This is the driven axle of a 78 g robot; one a year. Measure along it from the middle of the gear case.

The plastic case is 13 wide overall and has greased running holes of 2.6. Inside it sits a gear with a 3.0 bore, pressed on. Its teeth are 4 wide and centred on the datum, and its hub adds 2 on the left. The gear must not creep along the axle under the worm's side force.

Outside the case a plastic wheel is pressed on at each end, with a bore of 2.0 and a length of 5.8. The wheels must not bind on the case, and no axle end may stand out of them. Each tyre's middle is 10.7 from the datum.

The axle turns at 219 rpm. Stalled it carries 18 N·mm, and a hand may lean on one wheel with 10 N.

Each diameter has one job, and they fall away from a collar so that every piece slides on from its own end. The gear's seat is 3.02, knurled and 6 long. It ends at a collar of 4 that stops the gear with its teeth on the middle plane. The running parts are 2.5 in the 2.6 holes.

The wheel seats are 2.02 and knurled too. Their shoulders stand 13.4 apart over a 13 mm case, so the wheels are pressed home and 0.4 of end play remains. At 24.8 overall, each end stops 0.1 inside its wheel.

The weakest place is the 2.02 seat at its shoulder. There 10 N × 4 mm gives 49 MPa in bending, and 18 N·mm gives 11 MPa in torsion. Strength doesn't choose the steel, then. I take 303 stainless because it turns cleanly, holds a knurl and won't rust in the bearing holes.

The part in build123d (millimetres):

```python
"""Rear axle. The gear is pressed up to the collar, and each wheel up to a shoulder that sets its end play. z = 0 is the middle of the gear case, and +z points to the left."""

from math import copysign
from build123d import *

play, lead_in = 0.2, 0.3  # between printed pieces; chamfer of their seats
shaft_d = 2.5
rear_bore = 2
gear_bore = 3
tight = 0.02
nose_off = 0.2
wheel_seat_d = rear_bore + tight
gear_seat_d = gear_bore + tight
collar_d, collar_l = 4, 1
axle_gear_w = 4
axle_hub_l = 2
axle_l = 24.8
case_x = 6.5


def outline(plane, points):
    """A closed polygon on a plane."""
    return plane * Face(Wire.make_polygon(points))


def turned(points):
    """A half section of (radius, z) points, for a revolve about z."""
    return outline(Plane.XZ, points)


def shaft_section(points):
    """The same for a solid shaft, closed along its axis."""
    return turned([(0, points[0][1]), *points, (0, points[-1][1])])


def shaft_end(d, z):
    """The chamfered end of a shaft at z, from its face to its side."""
    return [(d / 2 - nose_off, z), (d / 2, z - copysign(nose_off, z))]


axle_shoulder, axle_seat = case_x + play, (axle_gear_w / 2 + axle_hub_l, -axle_gear_w / 2)
axle_front = [*shaft_end(wheel_seat_d, axle_l / 2), (wheel_seat_d / 2, axle_shoulder), (shaft_d / 2, axle_shoulder), (shaft_d / 2, axle_seat[0]),
              (gear_seat_d / 2, axle_seat[0] - lead_in), (gear_seat_d / 2, axle_seat[1]), (collar_d / 2, axle_seat[1]), (collar_d / 2, axle_seat[1] - collar_l)]
axle_back = [(shaft_d / 2, axle_seat[1] - collar_l), (shaft_d / 2, -axle_shoulder), (wheel_seat_d / 2, -axle_shoulder), *shaft_end(wheel_seat_d, -axle_l / 2)[::-1]]

with BuildPart() as axle:
    revolve(shaft_section(axle_front + axle_back), Axis.Z)

result = axle.part
```
